We balance a robot with two lead diving weights that ride on a trolley along its top, one at each end of a 20 mm square V-slot bar. I need the bracket between bar and weight.

The bar ends 110 mm from the trolley's middle, and the weight lies against that plane. It is 66 mm long, 62 mm high and 25 mm thick, and weighs 800 g. Two slots leave a bar 14 mm high across its middle, and cable ties 4.8 mm wide go round this, 18 mm either side of the centre. The weight's centre belongs 47.5 mm above the underside of the bar.

An M5 nut sits in the bar's lower slot, 8 mm from the end. On one side a cable is tied to the bracket's inner face with a small screw, 28.5 mm above the bar's underside and 11 mm off centre. Nothing may hang more than 20 mm below the bar. Extra mass on the trolley is welcome. Two a year.

Since mass is welcome here, the bracket is a thick plate printed solid in PLA: 16 × 56 × 82.5 mm, about 80 g. Printed flat, its layers run up the plate, so the weight bends it along them and not apart.

The bar passes right through a square opening of 20.2 mm and ends flush with the outer face, which gives the lead a flat bed. The opening keeps the bracket from turning. One M5 screw from below, through the 7 mm of plastic under the bar, holds it. With the screw's 5 mm head, 12 mm hang below the bar.

Four slots, 6 × 2.5 mm, lie just above and below the weight's 14 mm bar, 18 mm either side of the centre. The ties pass through them and draw the lead straight against the plate.

A pilot hole for the cable's screw is in every copy, so both ends use the same piece.

CAD program (CadQuery, mm):

```python
"""Weight bracket. x = 0 is the trolley's middle; z = 0 lies 28.5 mm below the underside of the bar."""

import cadquery as cq

SIDES = (1, -1)  # right then left, or front then rear
CELL = 20
VEE_HUB = 11
SPACER_L = 6
M5_CLEAR = 5.5
TAPPING_PILOT = 2.3
FIT, LEAD_IN = 0.2, 0.6  # play of a piece that is pushed into a print, and the chamfer that leads it in
DECK_T = 7
DECK_FOOT = CELL / 2 + VEE_HUB / 2 + SPACER_L
DECK_TOP = DECK_FOOT + DECK_T
CROSS_L = 220
BRACKET_T, BRACKET_W, BRACKET_Z = 16, 56, (DECK_FOOT, 104)
WEIGHT_Z = 76
WEIGHT_BAR = 14
TIE_Y = 18
TIE_W = 4.8
EYE_PAD = 2
EYE_SCREW = 8

BRACKET_SLOT = (CROSS_L / 2 - BRACKET_T / 2, 0, DECK_FOOT)
BRACKET_EYE = (CROSS_L / 2 - BRACKET_T, -11, 57)


def square_pocket(place, w, h, depth):
    """A pocket with a lead-in, cut from its mouth towards +x."""
    mouth = cq.Workplane("YZ", origin=place)
    lead_in = (
        mouth.rect(w + FIT + 2 * LEAD_IN, h + FIT + 2 * LEAD_IN)
        .workplane(offset=LEAD_IN)
        .rect(w + FIT, h + FIT)
        .loft(combine=False)
    )
    return mouth.rect(w + FIT, h + FIT).extrude(depth), lead_in


def make_weight_bracket():
    inner = CROSS_L / 2 - BRACKET_T
    body = (
        cq.Workplane("YZ", origin=(inner, 0, sum(BRACKET_Z) / 2))
        .rect(BRACKET_W, BRACKET_Z[1] - BRACKET_Z[0])
        .extrude(BRACKET_T)
        .edges("|X")
        .fillet(9)
    )
    ties = (
        cq.Workplane("YZ", origin=(inner, 0, 0))
        .pushPoints([(s * TIE_Y, WEIGHT_Z + t * (WEIGHT_BAR / 2 + 1.25)) for s in SIDES for t in SIDES])
        .rect(TIE_W + 1.2, 2.5)
        .extrude(BRACKET_T)
    )
    pocket, lead_in = square_pocket((inner, 0, DECK_TOP + (CELL + FIT) / 2), CELL, CELL, BRACKET_T)
    screw = cq.Workplane("XY", origin=BRACKET_SLOT).circle(M5_CLEAR / 2).extrude(DECK_T)
    eye = cq.Workplane("YZ", origin=BRACKET_EYE).circle(TAPPING_PILOT / 2).extrude(EYE_SCREW + 1 - EYE_PAD)
    return body.cut(ties).cut(pocket).cut(lead_in).cut(screw).cut(eye)


result = make_weight_bracket()
```
